Bottles in a basket lean against this cross member, which separates two bays and can be moved by hand. At each end it sits in a plastic fitting that snaps onto the basket's side wire; the two side wires are 283 mm apart on their axes. The fittings have blind round sockets that face each other, with their floors 274 mm apart. Each socket has a bore of 3.4 mm for the first 6 mm from its floor, then widens to 3.8 mm at its mouth. Users will lift the member by its middle, and each fitting lets go at about 10 N. It must not bend before that. The cabinet is damp, and 180,000 are needed a year.

Lifting by the middle is the worst case: 20 N over 283 mm gives 20 x 283/4 = 1415 N·mm. In a 3.5 mm wire that is 336 MPa, just under the 355 MPa yield of S355. A 3 mm wire would see 534 MPa and stay bent.

The same 3.5 mm is 0.1 mm over the sockets' bore, so the rod holds by a press fit and needs no glue or pin. At 274 mm long it is pressed home to both floors, and can't work loose endways once the fittings are on the side wires.

It is straightened from coil and cut. A 0.5 mm chamfer at each end helps it into the tight part of the bore. Chrome plating guards it against the damp.

The model, in FreeCAD:

```python
"""Divider rod."""

import FreeCAD as App
import Part
from FreeCAD import Vector

WIDTH = 283
END_CHAMFER = 0.5
ROD_D = 3.5
SOCKET_FLOOR = 4.5
ROD_L = WIDTH - 2 * SOCKET_FLOOR

half = Part.makeCylinder(ROD_D / 2, ROD_L / 2, Vector(0, 0, 0), Vector(1, 0, 0))
end_edges = [e for e in half.Edges if e.BoundBox.XMin > ROD_L / 4]
half = half.makeChamfer(END_CHAMFER, end_edges)

result = half.fuse(half.mirror(Vector(0, 0, 0), Vector(1, 0, 0)))
Part.show(result)
```
